This shaft carries a band saw's driving wheel outside a gearbox, and the worm wheel that turns it inside.

Along the axis from the blade's mid-plane, in mm:
- -5 to 15: blade wheel, bore 15, for a 5 mm key
- 15 to 17: loose bush
- 17 to 28 and 56 to 67: bearings 6202
- 69 to 76: lip seal for a 15 mm shaft
- 78 to 107: worm wheel, bore 15, for a 5 mm key

Loads and fitting:
- The blade pulls sideways with up to 2,280 N at zero, turning with respect to the shaft.
- Torque: 10 N·m in normal sawing, 50 N·m briefly.
- The worm wheel pushes up to 300 N either way along the shaft.
- The shaft enters from the blade's side with its bearings on; the worm wheel goes on from inside.
- 1,200 a year.

Bending decides the steel. At the first bearing's centre the moment is 2,280 x 22.5 = 51 N·m, which is 155 MPa in a 15 mm section and reverses every turn. With key seats and shoulders nearby, I choose 42CrMo4.

- A 19 mm collar between the bearings, 28 mm long, sets their spacing and gives each a shoulder. Everything outside it is 15 mm, so parts slide on from both ends.
- Bearing seats are ground to 15.01 mm for a press fit. Under hubs and seal the shaft is 14.98 mm, so these slide on.
- The key seats are 3 mm deep. The outer one runs out at the shaft's end; the inner one is closed, 25 mm long.
- Two circlip grooves hold the worm wheel with 0.3 mm of play and take its thrust both ways. A third, 12 mm across, holds the blade wheel by an E-clip.

The shaft is turned, grooved and keyseated before grinding.

The part in FreeCAD (millimetres):

```python
"""Output shaft."""

import FreeCAD as App
import Part
from FreeCAD import Vector

GEAR_W = 16
WORM_Z = 86
BEARING_W = 11
SHAFT_D = 15
BUSH_L = 2
OUTPUT_Z = 17
OUTPUT_SPAN = 39
END_PLAY = 0.2
OUTPUT_STACK = OUTPUT_SPAN + BEARING_W
HUB_Z = (-5, 19)
DRIVE_HUB_TOP = OUTPUT_Z - BUSH_L
KEY = 5
KEY_Z = (HUB_Z[0], DRIVE_HUB_TOP)
GEAR_KEY_Z = (WORM_Z - 6, WORM_Z + 19)
GEAR_TOP = 21
CLIP_Z = HUB_Z[0] - 1.35
SLIP_D, PRESS_D, COLLAR_D = SHAFT_D - 0.02, SHAFT_D + 0.01, 19  # f7 under hubs and seals, k6 under bearings
OUTPUT_SHAFT = [(SLIP_D, CLIP_Z - 3, OUTPUT_Z), (PRESS_D, OUTPUT_Z, OUTPUT_Z + BEARING_W), (COLLAR_D, OUTPUT_Z + BEARING_W, OUTPUT_Z + OUTPUT_SPAN),
                (PRESS_D, OUTPUT_Z + OUTPUT_SPAN, OUTPUT_Z + OUTPUT_STACK), (SLIP_D, OUTPUT_Z + OUTPUT_STACK, WORM_Z + GEAR_TOP + 4)]
KEY_SEATS = [(CLIP_Z - 8, KEY_Z[1]), GEAR_KEY_Z]
GEAR_CLIP_D, GEAR_CLIP_GROOVE, GEAR_CLIP_T = 14.3, 1.1, 1  # DIN 471 for a shaft of 15, one on each side of the worm wheel
GEAR_CLIPS = (WORM_Z - GEAR_W / 2 - GEAR_CLIP_T, WORM_Z + GEAR_TOP + END_PLAY)


def shaft(sizes, edge=0.5):
    """A shaft of steps (d, from, to), with both ends chamfered."""
    points = [(d / 2, z) for d, *ends in sizes for z in ends]
    (r0, z0), (r1, z1) = points[0], points[-1]
    profile = [(0, z0), (r0 - edge, z0), (r0, z0 + edge), *points[1:-1], (r1, z1 - edge), (r1 - edge, z1), (0, z1), (0, z0)]
    face = Part.Face(Part.makePolygon([Vector(r, 0, z) for r, z in profile]))
    return face.revolve(Vector(0, 0, 0), Vector(0, 0, 1), 360)


def clip_groove(d, z, width):
    outer = Part.makeCylinder((d + 9) / 2, width, Vector(0, 0, z))
    return outer.cut(Part.makeCylinder(d / 2, width, Vector(0, 0, z)))


def key_seat(z0, z1):
    """A milled pocket for a key, 3 deep from the +x side."""
    box = Part.makeBox(3, KEY, z1 - z0, Vector(SHAFT_D / 2 - 3, -KEY / 2, z0))
    corners = [e for e in box.Edges if e.BoundBox.XLength > 1]
    return box.makeFillet(KEY / 2 - 0.001, corners)


result = shaft(OUTPUT_SHAFT).cut(clip_groove(12, CLIP_Z, 1.35))
for z in GEAR_CLIPS:
    result = result.cut(clip_groove(GEAR_CLIP_D, z, GEAR_CLIP_GROOVE))
for seat in KEY_SEATS:
    result = result.cut(key_seat(*seat))

Part.show(result)
```
